This level plate joins a delivery robot's running gear to its body. Datum: robot axis, +y forward, mm.

Below: M6 pillars (±148, ±108); guide rods with 8 mm spigots (±128, ±45), rear pair located, front pair floating; bumper mounts, M4, (±118, ±174). Above: M5 posts (±98, 55), (±120, -110); scanner tray, pressed-in M4 studs, (±50, 108), (±178, 30); battery lid, M4, (±81, -15), (±81, -98); inertial sensor, M3, (±19, 20); lidar, three M3 at radius 28 round (0, 170), one rearmost, lead at (0, 176).

Cover lugs, 14 wide, slide in along y, from the front and the rear, onto M3 shoulder screws under the plate: (±60, -201), (±182, -105), (±70, 198), (±182, 105). Toward the covers, the lugs rise up to 0.5 above the plate's underside. A 140 × 180 battery at (0, -95) lifts through. Cables cross at (±19, 98), (±52, 16), (96, -148), (168, -60), (±105, -72), and run along both faces.

Springs push up with as much as 332 N. Covers leave radius 235. 2,000 yearly.

Nearly everything here is a hole in one plane, so a laser-cut flat plate does it without bends or welds. I choose 3 mm S235, zinc plated. Steel lets the eight M3 shoulder screws be tapped straight into the plate, with six turns of thread.

The disc has a radius of 226 mm, 9 mm inside the covers, with notches 18 mm wide where the lugs' roots pass. The battery window is 146 × 186 mm, 3 mm clear all round.

Only the rear guide rods locate the plate: their holes are reamed to 8 mm. The front ones are 8.4 mm, so four rods never fight each other. Lid and sensor get pressed-in nuts, because their screws must be reached from above once the plate is in place.

Cable holes are 25 mm for rubber grommets; only the lidar's leads drop through a 30 mm hole without one. Pairs of small windows along the cable ways leave bridges for ties, which saves separate clips.

CAD program (build123d, mm):

```python
"""Deck."""

import math
from build123d import *

PLATE_T = 3
DECK_R = 226
LUG_W = 14
CLEAR = {3: 3.4, 4: 4.5, 5: 5.5, 6: 6.6}  # clearance holes
CLINCH_HOLE = {3: 4.2, 4: 5.4}


def both(*points):
    """Each point and its mirror image across the robot's middle."""
    return [(side * p[0], *p[1:]) for p in points for side in (-1, 1)]


def four(x, y):
    return both((x, -y), (x, y))


def polar(r, angle):
    """A point at r from the axis; the angle runs from the rear toward +x."""
    return r * math.sin(math.radians(angle)), -r * math.cos(math.radians(angle))


COLLAR_MOUNTS = four(118, 174)
REAR_LOW, FRONT_LOW = both((60, -201), (182, -105)), both((70, 198), (182, 105))  # shell hangers under the deck
LIDAR_Y = 170
TRAY_SCREWS = both((50, 108), (178, 30))
GUIDE_X = 128
GUIDE_Y = 45
SPIGOT_D = 8
SPIGOT_FLOAT = 0.4
PILLARS = four(148, 108)
LOWER_POSTS = both((98, 55), (120, -110))
BATTERY = (140, 180, 118)
BATTERY_Y = -95
BATTERY_WINDOW = (BATTERY[0] + 6, BATTERY[1] + 6)  # the pack lifts out through the deck, and leaves between the rear posts
LID_SCREWS = both((81, -15), (81, -98))
LIDAR_HOLES = [polar(28, a) for a in (0, 120, 240)]
LIDAR_LEAD_Y = 6
RELEASE_GROMMETS = both((105, -72))
GROMMET_HOLE = 25
DECK_GROMMETS = both((19, 98), (52, 16)) + [(96, -148), (168, -60)] + RELEASE_GROMMETS
DECK_BRIDGES = {
    "left motor": (-92, 86, 90), "right motor": (92, 86, 90), "dock front": (-62, 52, 45), "dock side": (-100, -14, 90), "button": (106, -34, 0),
    "ring": (128, -8, 120), "lidar": (40, 134, 60), "lidar over": (28, 48, 90), "speaker": (48, 76, 90), "sensors": (-38, 136, 120),
    "sensors over": (-22, 50, 90), "dock under": (-56, 160, 90), "supply": (46, 56, 110),
    "left rear": (-80, -198, 0), "rear": (0, -202, 0), "right rear": (80, -198, 0), "left front": (-84, 160, 0), "right front": (84, 160, 0),
    "quick stop": (-44, 60, 90),
}
IMU_Y, IMU_HOLES = 20, both((19, 0))


def moved(points, x, y):
    return [(px + x, py + y) for px, py in points]


GUIDES = four(GUIDE_X, GUIDE_Y)
FIXED_GUIDES, FLOATING_GUIDES = GUIDES[:2], GUIDES[2:]


def holes(points, d):
    return [Face(Wire.make_circle(d / 2, Plane((x, y, 0)))) for x, y in points]


def lug_reliefs(screws):
    """Notches in a plate's edge for the drafted roots of lugs."""
    return [Face.make_rect(LUG_W + 4, 60, Plane((x, y + math.copysign(42, y), 0))) for x, y in screws]


def bridges(table):
    """Two small windows beside each cable's way, for a tie."""
    return [Location((x, y, 0), (0, 0, way)) * Face.make_rect(6, 3.5, Plane((0, side * 4, 0))) for x, y, way in table.values() for side in (-1, 1)]


def guide_holes(drilled):
    return holes(FLOATING_GUIDES, SPIGOT_D + SPIGOT_FLOAT) + holes(FIXED_GUIDES if drilled else [], SPIGOT_D)


drilled = True

with BuildPart() as deck:
    with BuildSketch():
        Circle(DECK_R)
        add(lug_reliefs(REAR_LOW + FRONT_LOW), mode=Mode.SUBTRACT)
        with Locations((0, BATTERY_Y)):
            RectangleRounded(*BATTERY_WINDOW, 5, mode=Mode.SUBTRACT)
        add(holes(PILLARS, CLEAR[6]) + guide_holes(drilled) + holes(LOWER_POSTS, CLEAR[5]) + holes(COLLAR_MOUNTS, CLEAR[4]), mode=Mode.SUBTRACT)
        add(holes(TRAY_SCREWS, 4) + holes(LID_SCREWS, CLINCH_HOLE[4]) + holes(moved(IMU_HOLES, 0, IMU_Y), CLINCH_HOLE[3]), mode=Mode.SUBTRACT)
        if drilled:
            add(holes(REAR_LOW + FRONT_LOW, 3), mode=Mode.SUBTRACT)
        add(holes(moved(LIDAR_HOLES, 0, LIDAR_Y), CLEAR[3]) + holes([(0, LIDAR_Y + LIDAR_LEAD_Y)], 30), mode=Mode.SUBTRACT)
        add(holes(DECK_GROMMETS, GROMMET_HOLE) + bridges(DECK_BRIDGES), mode=Mode.SUBTRACT)
    extrude(amount=PLATE_T)

result = deck.part
```
